Inside a transplanter's gearbox, gears slide onto hexagon shafts and need something between them to hold their places along the shaft. This note covers the 12 mm gap.

- Shaft: 22 mm across flats, 25.4 mm over the corners. Everything in the gap turns with it.
- Gap: 12.0 mm between flat faces. In one place three of these stand end to end in 36 mm; elsewhere one stands beside a longer piece of the same kind.
- Neighbours: flat gear faces, at least 34 mm across. The row of three ends at a ball bearing with an inner ring 27 mm in outside diameter. The shaft's own shoulder locates that ring, and no thrust acts there.
- Load: up to 1.9 kN of thrust from a bevel gear.
- Surroundings: gear oil.

Six go into each machine, so 1,800 a year.

A plain ring is enough, because the hexagon already carries the torque and only thrust is left. I cut it from mild-steel tube, 30 mm outside with a 2 mm wall. The 26 mm bore passes the 25.4 mm corners with 0.6 mm to spare, so the shaft centres it and no hexagon has to be broached.

The ring's section is 176 mm², so 1.9 kN gives 11 MPa. S235 needs no hardening for that. A film of oil protects it until the gearbox is filled.

It is 11.7 mm long. The 0.3 mm of play lets the stack go together without pressing on the gears, and three in a row leave 0.9 mm.

The weak spot is the place beside the bearing. The ring reaches 1.5 mm beyond the 27 mm inner ring, over the cage or seal. No thrust pushes it there, but the first gearboxes should be opened to look for rubbing.

The model, in FreeCAD:

```python
"""Spacer 30x12."""

import FreeCAD as App
import Part
from FreeCAD import Vector

SPACER_WALL = 2
SPACER_PLAY = 0.3


def round_tube(d, wall, length):
    tube = Part.makeCylinder(d / 2, length)
    if wall:
        tube = tube.cut(Part.makeCylinder(d / 2 - wall, length))
    return tube


def make_spacer(d, gap):
    return round_tube(d, SPACER_WALL, gap - SPACER_PLAY)


result = make_spacer(30, 12)
Part.show(result)
```
